- Turns an exoskeleton's left leg about the hip. Datum: the pivot's centre, with the leg hanging down.
- Pivot: two steel halves with 16 mm spigots and 30 mm collars, drawn together by an M8 screw; each collar is 3 mm thick.
- Drive: a 10 mm pin, 44.7 mm behind and 5.5 mm below, with a link 8.2 mm to each side of the middle plane. It carries 5.1 kN. Its collar, 13 mm wide and 1 mm thick, must lie flush.
- Leg: a fork, 24.2 mm wide, hinges 78 mm below on a fore-and-aft pin in a 12 mm bush. Its floor is 30 mm lower, and a wall closes it 13 mm inboard of the hinge.
- The leg swings 35° outward and must stop there. An 8 mm pin, 15 mm below the hinge and 4 mm outboard, locks it plumb. Unlocked, it also swings 3° inward, until an 8 mm dowel in the fork, 16 mm below the hinge and 16.9 mm outboard, meets the crank.
- A finger guard is screwed to the drive arm with M3.
- Loads: 120 N m about the pivot, 156 N m sideways.
- 100 a year.

Sideways bending governs. Between the links the crank can be only 16 mm thick, so the neck is 24 mm wide: 156 N m / (24 × 16² / 6) = 152 MPa. The hip's own 120 N m give 78 MPa the other way. Aluminium 7075-T6 carries both at low mass.

The neck's two faces run out into the tongue with a 4 mm radius, as high as the step itself. With only a cutter's 0.4 mm radius the 152 MPa would more than double there, and 7075-T6 lasts only to about 250 MPa when walking repeats the load. The 4 mm keep the peak to about 210 MPa.

Recesses on both faces leave a 10 mm web, on which the pivot's collars clamp and lie flush. The drive pin has a press fit in an eye of 9.5 mm radius.

Below the links the neck grows into a 24 mm square tongue, with 0.1 mm of play on each side of the fork. The lock pin sees 156 / 0.0155 = 10 kN, or 52 MPa of bearing pressure across 24 mm. The tongue's inboard flank slants by 35°, so that the fork's wall lands flat on it at full swing.

I mill it from plate from both sides, then shape and ream the tongue from its edges.

The model, in OpenSCAD:

```openscad
// Left hip crank. From the pivot's centre x points back, y up and z outboard.

$fn = 96;

ABDUCTION = [-3, 35];
HIP_LOCK_D = 8;
CRANK_R = 45;
PIN_D = 10;
EYE_R = 9.5;
CRANK_T = 16;
CRANK_HUB = 19;
NECK = 24;
CRANK_LEAD = 83;  // from the crank pin to the limb
CRANK_BORE = 16;
SHAFT_COLLAR = 30;
CRANK_WEB = 10;
PIN_COLLAR = 13;
COLLAR_T = 1;
KNUCKLE_Z = -78;
KNUCKLE_LOCK = [4, -93];
TONGUE_END = -102;
KNUCKLE_WALL = 13;
PITCH = 0.5;  // M3, ISO metric coarse
TIGHT = 9.97;  // undersize reamer, for m6 dowels pressed into aluminium
JOURNAL_ROOT = 0.5;
eps = 0.01;

half = NECK / 2;
swing = ABDUCTION[1];
heel = KNUCKLE_Z - (KNUCKLE_WALL - half * cos(swing)) / sin(swing);
toe = (heel - TONGUE_END) * tan(swing) - half;

// The angle counts from +y toward +x.
function polar(radius, angle) = radius * [sin(angle), cos(angle)];

function unit(v) = v / norm(v);

// The crank pin, and the normal of the arm's flank that looks toward the neck; the limb runs along -y.
arm_angle = 180 - CRANK_LEAD;
near_angle = arm_angle + acos((CRANK_HUB - EYE_R) / CRANK_R);
pin = polar(CRANK_R, arm_angle);
near = polar(1, near_angle);

// On the arm's flank near the eye, where the arm is hardly bent.
shutter_screw = pin + near * EYE_R + [near[1], -near[0]] * 12;


// A polygon through corners [x, y, radius].
module rounded(corners) {
    n = len(corners);
    points = [for (c = corners) [c[0], c[1]]];
    polygon([
        for (k = [0 : n - 1])
            let (
                here = points[k],
                radius = corners[k][2],
                back = unit(points[(k + n - 1) % n] - here),
                on = unit(points[(k + 1) % n] - here),
                turn = 180 - acos(back * on),
                centre = here + unit(back + on) * radius / cos(turn / 2),
                first = here + back * radius * tan(turn / 2) - centre,
                start = atan2(first[1], first[0]),
                way = sign(cross(on, back)),
                steps = ceil(turn / 360 * $fn)
            )
            for (p = radius == 0 ? [here] : [
                for (i = [0 : steps])
                    let (a = start + way * turn * i / steps)
                    centre + radius * [cos(a), sin(a)]
            ]) p
    ]);
}

// A hole down from z = 0, with a 45 degree lead-in.
module bore(d, depth, lead = 0) {
    translate([0, 0, -depth])
        cylinder(h = depth + eps, d = d);
    if (lead > 0)
        translate([0, 0, -lead - eps])
            cylinder(h = lead + 2 * eps, r1 = d / 2 - eps, r2 = d / 2 + lead + eps);
}

// A blind thread, with the tap drill's run-on and point.
module tapped(d, depth) {
    core = d - PITCH;
    run_on = depth + 2 * PITCH;
    bore(d, depth);
    rotate_extrude()
        polygon([
            [0, -run_on - 0.3 * core],
            [core / 2, -run_on],
            [core / 2, eps],
            [0, eps]
        ]);
}

module crank_outline(neck_end) {
    offset(r = -7) offset(delta = 7) {
        hull() {
            circle(CRANK_HUB);
            translate(pin) circle(EYE_R);
        }
        translate([-half, neck_end]) square([NECK, -neck_end]);
    }
}

// Hub, crank arm and neck.
module crank_head(neck_end) {
    difference() {
        linear_extrude(CRANK_T, center = true) crank_outline(neck_end);

        translate([0, 0, CRANK_T / 2]) bore(CRANK_BORE, CRANK_T + eps);
        translate([pin[0], pin[1], CRANK_T / 2]) bore(TIGHT, CRANK_T + eps);

        for (side = [0, 1]) mirror([0, 0, side]) {
            translate([0, 0, CRANK_T / 2])
                bore(SHAFT_COLLAR + 1, (CRANK_T - CRANK_WEB) / 2);
            translate([pin[0], pin[1], CRANK_T / 2])
                bore(PIN_COLLAR + 1, COLLAR_T);
            translate([0, 0, CRANK_WEB / 2])
                bore(CRANK_BORE, 1, JOURNAL_ROOT + 0.1);
        }

        translate([shutter_screw[0], shutter_screw[1], 0])
            rotate([0, 90, 90 - near_angle])
                tapped(3, 7.5);
    }
}

// Tongue for the knuckle, whose wall meets its slanted flank at full abduction.
module tongue() {
    rotate([90, 0, 90])
        linear_extrude(NECK, center = true)
            difference() {
                rounded([
                    [-30, -half, 0],
                    [heel, -half, 14],
                    [TONGUE_END, toe, 4],
                    [TONGUE_END, half, 6],
                    [-30, half, 0]
                ]);
                // the radii ease the step from the neck, where sideways bending peaks
                for (side = [-1, 1])
                    hull()
                        for (y = [-32, -26])
                            translate([y, side * (CRANK_T / 2 + 4)]) circle(4);
            }
}

difference() {
    union() {
        crank_head(KNUCKLE_Z);
        tongue();
    }
    translate([half, KNUCKLE_Z, 0])
        rotate([0, 90, 0]) bore(PIN_D + 2, NECK + eps, 0.5);
    translate([half, KNUCKLE_LOCK[1], KNUCKLE_LOCK[0]])
        rotate([0, 90, 0]) bore(HIP_LOCK_D, NECK + eps, 0.5);
}
```
